- The structural shin of a prosthetic leg for 150 kg wearers, 2,000 a year. Sizes are from the knee axis.
- Knee: a 12 mm axle. The head on it is 62.8 mm wide over its washers and turns 135°.
- Damper: a 12 mm pin, 4 mm behind and 178 mm below. The damper is 37 mm wide there and pushes with up to 9.8 kN.
- Extension stop: a 13 × 42 × 3 mm pad, centred 36.5 mm ahead with its foot 2 mm above the axis, takes 4.5 kN downward.
- Tube: 34 mm outside, directly below the axis. It enters from 270 mm below and goes 60 mm in. A separate clamp ring, 40 mm in bore and 20 mm high, squeezes the frame onto it.
- Electronics: a flat tray, 44 × 167 mm, on the front. Three M3 screws hold its lid to posts 9 mm high, whose feet are 14, 78 and 164 mm below. Its leads go through the wall behind it: they need a 30 × 12 mm window, centred 152 mm below, and a 7 mm hole 75 mm below and 11 mm to the inner side.
- Flexion stop: a pad inside the front wall, on two M3 screws 20 and 26.5 mm below. It takes 60 N m at 135°.
- Knee angle sensor: inside the inner cheek, on an M3 screw 23 mm below, with a 2 mm peg 7 mm under the screw.
- Charging coil: on the rear, 188 mm below, on two M3 screws 39 mm apart, one above the other. Its lead needs a 6 mm hole.
- Protector: two halves round the frame, held at the rear by M3 screws 137 and 240 mm below. At the front, behind the knee pad, the frame backs both.
- The damper goes in from above and needs room to swing behind.
- Rain gets in.

This is a thin box with heavy spots at the pivots. From solid it would start as a 6 kg block, so I cast it in A356 by the investment process, with 3 mm walls, and machine mainly the fits.

Each cheek is 8 mm thick at the axle. Half the damper's force gives 4,900 / (12 × 8) = 51 MPa in the bore. At the lower pin, pads inside reach in to 18.9 mm from the middle, close to the damper, so the pin bends less.

The stop pad sits on a 6.5 mm ledge, and a gusset at each end carries its 4.5 kN into the walls. Below the ledge the front is flat for the tray and leans 4°. The rear is open at the top for the damper.

The neck is machined to 40 mm for the clamp ring and slit so that it can close. The slit forks into two 4 mm holes, which leave no sharp end to start a crack. A 4 mm hole on the inner side drains the floor.

The model, in FreeCAD:

```python
"""Shin frame."""

import math
import FreeCAD as App
import Part
from FreeCAD import Vector

LOW_PIVOT = (4, -178)
FRAME_ROWS = [(-270, -20.5, 20.5, 20.5, 2), (-244, -20.5, 20.5, 20.5, 2), (-226, -21, 21, 22, 2.1), (-205, -23, 24, 25, 2.3), (-178, -26, 31, 28, 2.6),
              (-140, -34, 41, 31, 2.8), (-110, -38, 44, 33, 2.8), (-70, -42, 44.5, 34, 2.8), (-30, -45, 44.5, 36, 2.8), (24, -46, 44.5, 36.5, 2.8)]
FRAME_OPENING = [(-70, 2), (-24.5, 2, 5), (-14, 18, 8), (18, 18, 17), (16, -12, 20), (8, -32, 30), (13, -53, 40), (28, -76, 60), (36, -101, 60), (39, -112, 4), (70, -113), (70, 40), (-70, 40)]
TUBE_D = 34
CLAMP_D = 46
CLAMP_BORE = 40
CLAMP_HEIGHT = 20
FRAME_WALL, FRAME_FLOOR = 3, -222
FRAME_FRONT, FRONT_TOP, FRONT_LEAN, FRONT_END = -33.2, -5, 4, -170  # the flat front wall
CHEEK_CAST, CHEEK_FACE, CHEEK_POCKET = 30.7, 31.5, (-19, 25, -14)
KNEE_BOSS_D, KNEE_BOSS_Y, LOW_BOSS_D, LOW_BOSS_Y, BOSS_EDGE = 22, 39.5, 18, 30, 0.4
LOW_PAD_Y, DRAIN_D = 18.9, 4  # pads inside carry the lower pin up to the damper's bushes
LEDGE_TOP, LEDGE_THICK, LEDGE_HALF, STOP_WALL = 2, 6.5, 21, -27.5  # the wall under the ledge is thickened back to STOP_WALL
GUSSET_SIDE, GUSSET_FILLET, WALL_CORNER = [(-48, 10), (-48, -8), (-29, -46), (-29, 10)], 1.5, 11  # a gusset carries each end of the ledge; the wall turns into the cheeks on a radius
BROW_X, BROW_HALF, BROW_TOP = (-51.8, -47.8, -44.5), 17, 17  # it backs both protector halves behind the knee pad
BUMPER_X = -36.5
BUMPER_Y = 12
STOP_SCREWS = (-20, -26.5)
NECK_SLOT, NECK_SLOT_TOP = 3, -249
NECK_RELIEFS, NECK_RELIEF_D = [(-7, -245), (7, -245)], 4  # the slot forks and ends in two holes, so that it starts no crack
CLOSURES = [(49, -137), (40, -240)]  # seat and height
CLOSURE_PAD = 3.5
COIL_AT, COIL_LEAN, COIL_SCREWS = (33, 0, -188), 6.5, 19.5
COIL_RAMP = [(19, -208), (30, -208), (20, -230), (19, -230)]  # the coil's pad runs out in a rib, so that it leaves no notch above the tube
COIL_HOUSING_D = 28
COIL_LEAD_AT = (0, -8)
COIL_LEAD_HOLE = 6
AXLE_D = 12
LOW_PIN_D = 12
HALL_Z = -23
HALL_PEG = (2, 3, 7)
LEAD_IN = 0.4
CARRIER_HALF = 22
CARRIER_ENDS = (-168, -1.2)
POSTS = (-9, -73, -159)
POST_D = 7
POST_TOP = 9
LEAD_WINDOW, HALL_HOLE = (-15, 15, -153, -141, 3), (-11, -70, 7)
PITCH = {2: 0.4, 3: 0.5, 4: 0.7, 5: 0.8, 6: 1, 8: 1.25}
FRAME_END = FRAME_ROWS[0][0]


def slope(degrees):
    return math.tan(math.radians(degrees))


def spline(points, first, last):
    """The cubic curve through points at even parameters, with those derivatives at its ends."""
    n = len(points)
    poles = [points[0], points[0] + first / 3, *points[1:-1], points[-1] - last / 3, points[-1]]
    for _ in range(40):  # each round brings the inner poles closer to the curve that meets the points
        for i in range(1, n - 1):
            before = 1 / 4 if i == 1 else 1 / 6
            after = 1 / 4 if i == n - 2 else 1 / 6
            poles[i + 1] = (points[i] - poles[i] * before - poles[i + 2] * after) / (1 - before - after)
    curve = Part.BSplineCurve()
    curve.buildFromPolesMultsKnots(poles, [4] + [1] * (n - 2) + [4], [float(k) for k in range(n)], False, 3)
    return curve.toShape()


def section(z, front, rear, half, power):
    """The outline at height z: front to rear along X, half wide to each side, of that fullness."""
    x, reach, edges = (front + rear) / 2, (rear - front) / 2, []
    for high in (half, -half):
        turns = [k * math.pi / 400 for k in range(401)]
        rise = [abs(math.sin(t)) ** (2 / power) if 0 < k < 400 else 0 for k, t in enumerate(turns)]
        fine = [Vector(x + reach * math.copysign(abs(math.cos(t)) ** (2 / power), math.cos(t)), high * r, z) for t, r in zip(turns, rise)]
        run = [0]
        for a, b in zip(fine, fine[1:]):
            run.append(run[-1] + (b - a).Length)
        points, i = [fine[0]], 0
        for k in range(1, 12):
            s = run[-1] * k / 12
            while run[i + 1] <= s:
                i += 1
            points.append(fine[i] + (fine[i + 1] - fine[i]) * ((s - run[i]) / (run[i + 1] - run[i])))
        points.append(fine[-1])
        way = Vector(0, math.copysign(run[-1] / 12, high), 0)
        edges.append(spline(points, way, way * -1))
    return Part.Wire(edges)


def even(rows, count=22):
    """Rows at even steps, on curves that pass through the given ones without overshoot."""
    steps = [math.hypot(b[0] - a[0], max(abs(v - u) for u, v in zip(a[1:4], b[1:4]))) for a, b in zip(rows, rows[1:])]
    rates = [[(v - u) / h for u, v in zip(a, b)] for a, b, h in zip(rows, rows[1:], steps)]
    slopes = [rates[0], *([2 * p * q / (p + q) if p * q > 0 else 0 for p, q in zip(a, b)] for a, b in zip(rates, rates[1:])), rates[-1]]
    for i in range(count):
        s, k = i * sum(steps) / (count - 1), 0
        while k < len(steps) - 1 and s > steps[k]:
            s, k = s - steps[k], k + 1
        t, h = s / steps[k], steps[k]
        yield [(1 + 2 * t) * (1 - t) ** 2 * a + t * (1 - t) ** 2 * h * p + t * t * (3 - 2 * t) * b + t * t * (t - 1) * h * q for a, b, p, q in zip(rows[k], rows[k + 1], slopes[k], slopes[k + 1])]


def upright(rows, wall=0, past=0):
    """A smooth solid through rows, or the room inside a wall; past carries it on beyond both ends."""
    rows = list(even(rows))
    near = [(rows[max(k - 1, 0)], rows[min(k + 1, len(rows) - 1)]) for k in range(len(rows))]
    rows = [[r[0], *(r[i] + wall * math.hypot(1, (b[i] - a[i]) / (b[0] - a[0])) * (1 if i == 1 else -1) for i in range(1, 4)), r[4]] for r, (a, b) in zip(rows, near)]
    rows[0][0] -= past
    rows[-1][0] += past
    return Part.makeLoft([section(*r) for r in rows], True, False, False, 8)


def outline(corners, grow=0):
    """A face of lines and arcs through corners (u, v, radius), grown by so much all round."""
    points = [Vector(c[0], c[1], 0) for c in corners]
    sense = math.copysign(1, sum(a.cross(b).z for a, b in zip(points, points[1:] + points[:1])))
    bends = []
    for k, corner in enumerate(corners):
        a, b = (points[k] - points[k - 1]).normalize(), (points[(k + 1) % len(points)] - points[k]).normalize()
        turn = math.atan2(a.cross(b).z, a.dot(b))
        tip = points[k] + Vector(a.y + b.y, -a.x - b.x, 0) * (sense * grow / (1 + a.dot(b)))
        radius = max(corner[2] + grow * sense * math.copysign(1, turn), 0.3) if len(corner) > 2 else 0
        back = radius * abs(math.tan(turn / 2))
        bends.append((tip - a * back, tip + (b - a).normalize() * (radius / math.cos(turn / 2) - radius), tip + b * back) if radius else (tip,))
    edges = []
    for bend, following in zip(bends, bends[1:] + bends[:1]):
        if len(bend) == 3:
            edges.append(Part.Arc(*bend).toShape())
        if (following[0] - bend[-1]).Length > 1e-6:
            edges.append(Part.LineSegment(bend[-1], following[0]).toShape())
    return Part.Face(Part.Wire(edges))


def prism(corners, plane, start, end):
    """That outline carried along the plane's normal from start to end."""
    solid = outline(corners).translated(Vector(0, 0, start)).extrude(Vector(0, 0, end - start))
    return solid.transformed(plane.toMatrix())


def oblong(u0, u1, v0, v1, radius=None):
    return [(u, v, radius) if radius else (u, v) for u, v in ((u0, v0), (u1, v0), (u1, v1), (u0, v1))]


def peg(at, along, d, length, taper=0):
    """A cylinder, or a cone that narrows by the taper, from at along that way."""
    if taper:
        return Part.makeCone(d / 2, d / 2 - length * slope(taper), length, at, along)
    return Part.makeCylinder(d / 2, length, at, along)


def drilled(holes):
    """What those drillings take away. Each is (at, along, d, depth, thread, sink); thread: tapped depth; sink: countersink's diameter."""
    tools = []
    for at, along, d, depth, thread, sink in holes:
        tools.append(peg(at, along, d - (PITCH[d] if thread else 0), depth))
        if thread:
            tools.append(peg(at, along, d, thread))
        if sink:
            tools.append(peg(at, along, sink, (sink - d) / 2 + 0.1, 45))
    return tools


def placed(origin, x_dir, z_dir):
    """The placement of a plane with that origin, x direction and normal."""
    return App.Placement(origin, App.Rotation(x_dir, z_dir.cross(x_dir), z_dir, "ZXY"))


XY = App.Placement()
XZ = placed(Vector(0, 0, 0), Vector(1, 0, 0), Vector(0, -1, 0))
FRONT = placed(Vector(FRAME_FRONT, 0, FRONT_TOP), Vector(0, -1, 0), Vector(-1, 0, -slope(FRONT_LEAN)))
CALF = placed(Vector(*COIL_AT), Vector(0, 1, 0), Vector(1, 0, -slope(COIL_LEAN)))
INTO_FRONT = FRONT.Rotation.multVec(Vector(0, 0, -1))
INTO_CALF = CALF.Rotation.multVec(Vector(0, 0, -1))


def on_front(u, v, w):
    return FRONT.multVec(Vector(u, v, w))


def before_front(depth, end):
    """All that lies before the flat front wall, or before a plane that deep inside it."""
    side = placed(FRONT.Base, Vector(-slope(FRONT_LEAN), 0, 1), Vector(0, -1, 0))
    return prism([(end, -depth), (40, -depth), (40, 40), (end - 40, 40)], side, -60, 60)


def coil_outline():
    r = COIL_HOUSING_D / 2
    return [(0, -COIL_SCREWS - 9.2, 4.5), (r + 2.1, 0, r), (0, COIL_SCREWS + 9.2, 4.5), (-r - 2.1, 0, r)]


PIVOT_BOSSES = [((0, 0), KNEE_BOSS_D, KNEE_BOSS_Y, AXLE_D), (LOW_PIVOT, LOW_BOSS_D, LOW_BOSS_Y, LOW_PIN_D)]  # place, diameter, half width and bore
BROW = [(BROW_X[2], BROW_HALF, 1), (BROW_X[1], BROW_HALF, 1.5), (BROW_X[0], 0, 40), (BROW_X[1], -BROW_HALF, 1.5), (BROW_X[2], -BROW_HALF, 1)]
LEDGE = [(FRAME_FRONT, -LEDGE_HALF - 8), (FRAME_FRONT, LEDGE_HALF + 8), (BROW_X[2], LEDGE_HALF, 4), BROW[0][:2], *BROW[1:4], BROW[4][:2], (BROW_X[2], -LEDGE_HALF, 4)]
CARRIER = oblong(-CARRIER_HALF, CARRIER_HALF, *CARRIER_ENDS, 9)


def carrier_bay():
    """The room for the carrier under the ledge, between the gussets. It and the posts have as much draft as the wall leans."""
    corners = [(u, max(v, GUSSET_SIDE[2][1] - r), r) for u, v, r in CARRIER]
    grow, height = GUSSET_FILLET + 0.1, 60
    near = outline(corners, grow).OuterWire
    far = outline(corners, grow + height * slope(FRONT_LEAN)).OuterWire.translated(Vector(0, 0, height))
    bay = Part.makeLoft([near, far], True, True)
    bay = bay.makeFillet(GUSSET_FILLET, [e for e in bay.Edges if e.CenterOfMass.z < 0.1])
    return bay.transformed(FRONT.toMatrix())


def frame_bodies():
    """The casting's outside, and the room in it."""
    outside = upright(FRAME_ROWS)
    outside = outside.cut(before_front(0, FRONT_END).cut(prism(GUSSET_SIDE, XZ, -70, 70)))
    outside = outside.cut(carrier_bay())
    outside = outside.cut(prism(FRAME_OPENING, XZ, -60, 60))
    outside = outside.fuse([
        prism(LEDGE, XY, LEDGE_TOP - LEDGE_THICK, LEDGE_TOP),
        prism(BROW, XY, LEDGE_TOP, BROW_TOP),
        *[peg(Vector(x, -half, z), Vector(0, 1, 0), d, 2 * half) for (x, z), d, half, _ in PIVOT_BOSSES],
        *[peg(on_front(0, v, POST_TOP), INTO_FRONT, POST_D, POST_TOP + 1, -FRONT_LEAN) for v in POSTS],
        *[peg(Vector(seat - CLOSURE_PAD, 0, z), Vector(-1, 0, 0), 8, 20) for seat, z in CLOSURES],
        prism(coil_outline(), CALF, -12, 0),
        prism(COIL_RAMP, XZ, -4, 4),
    ]).removeSplitter()

    room = upright(FRAME_ROWS, FRAME_WALL, 1)
    room = room.cut(before_front(FRAME_WALL, -300).common(prism(oblong(-60, -TUBE_D / 2 - 0.3, -300, 40), XZ, -50, 50)))
    room = room.common(prism(oblong(STOP_WALL, 70, -CHEEK_CAST, CHEEK_CAST, WALL_CORNER), XY, FRAME_FLOOR, 22))
    pad = oblong(LOW_PIVOT[0] - LOW_BOSS_D / 2, LOW_PIVOT[0] + LOW_BOSS_D / 2, FRAME_END, LOW_PIVOT[1] + LOW_BOSS_D / 2, LOW_BOSS_D / 2 - 0.5)
    room = room.cut([prism(pad, XZ, side * LOW_PAD_Y, side * CHEEK_FACE) for side in (-1, 1)])
    return outside, room.removeSplitter()


FRAME_HOLES = [
    *[(on_front(0, v, POST_TOP), INTO_FRONT, 3, 8, 6, 0) for v in POSTS],
    *[(Vector(seat - CLOSURE_PAD, 0, z), Vector(-1, 0, 0), 3, 10, 8, 0) for seat, z in CLOSURES],
    *[(CALF.multVec(Vector(0, v, 0)), INTO_CALF, 3, 8, 7, 0) for v in (-COIL_SCREWS, COIL_SCREWS)],
    (CALF.multVec(Vector(*COIL_LEAD_AT, 0)), INTO_CALF, COIL_LEAD_HOLE, 11, 0, 0),
    *[(Vector(BUMPER_X, y, LEDGE_TOP), Vector(0, 0, -1), 4, 5, 0, 0) for y in (-BUMPER_Y, BUMPER_Y)],
    *[(Vector(FRAME_FRONT + (FRONT_TOP - z) * slope(FRONT_LEAN), 0, z), Vector(1, 0, 0), 3, 8, 6.5, 0) for z in STOP_SCREWS],
    (Vector(0, FRAME_ROWS[-1][3], HALL_Z - HALL_PEG[2]), Vector(0, -1, 0), HALL_PEG[0], 7, 0, 0),
    (Vector(0, FRAME_ROWS[3][3], FRAME_FLOOR + DRAIN_D / 2 + 0.5), Vector(0, -1, 0), DRAIN_D, 8, 0, 0),  # on the inner side, where walking does not bend the wall
]
HALL_SCREW = (Vector(0, 36.3, HALL_Z), Vector(0, -1, 0), 3.4, 7, 0, 7.2)

outside, room = frame_bodies()
frame = outside.cut(room)
boss_rims = [(d / 2, half) for _, d, half, _ in PIVOT_BOSSES]
frame = frame.makeChamfer(BOSS_EDGE, [e for e in frame.Edges if isinstance(e.Curve, Part.Circle) and (round(e.Curve.Radius, 2), round(abs(e.CenterOfMass.y), 2)) in boss_rims])

# takes the 34 mm modular tube
end = Vector(0, 0, FRAME_END)
frame = frame.cut(Part.makeCylinder(TUBE_D / 2 + 0.025, FRAME_FLOOR - FRAME_END + 1, end))
frame = frame.cut(Part.makeCylinder(CLAMP_D / 2, CLAMP_HEIGHT, end).cut(Part.makeCylinder(CLAMP_BORE / 2 - 0.02, CLAMP_HEIGHT, end)))

neck = [Part.makeBox(CLAMP_D / 2, NECK_SLOT, NECK_SLOT_TOP - FRAME_END + 1, Vector(0, -NECK_SLOT / 2, FRAME_END - 1))]
for y, z in NECK_RELIEFS:
    way = Vector(0, y, z - NECK_SLOT_TOP)
    branch = Part.makeBox(CLAMP_D / 2, NECK_SLOT, way.Length, Vector(0, -NECK_SLOT / 2, 0))
    neck.append(branch.transformed(App.Placement(Vector(0, 0, NECK_SLOT_TOP), App.Rotation(Vector(0, 0, 1), way)).toMatrix()))
    neck.append(peg(Vector(0, y, z), Vector(1, 0, 0), NECK_RELIEF_D, CLAMP_D / 2))
frame = frame.cut(neck)

frame = frame.cut(prism(oblong(*CHEEK_POCKET[:2], -CHEEK_FACE, CHEEK_FACE, 6.5), XY, CHEEK_POCKET[2], 25))
frame = frame.cut(drilled([(Vector(x, side * half, z), Vector(0, -side, 0), d, half, 0, d + 2 * LEAD_IN) for (x, z), _, half, d in PIVOT_BOSSES for side in (-1, 1)]))
frame = frame.cut([
    prism(oblong(*LEAD_WINDOW), FRONT, -FRAME_WALL - 1, 0),
    peg(on_front(*HALL_HOLE[:2], 0), INTO_FRONT, HALL_HOLE[2], FRAME_WALL + 1),
])
frame = frame.cut(drilled([*FRAME_HOLES, HALL_SCREW]))

result = frame.removeSplitter()
Part.show(result)
```
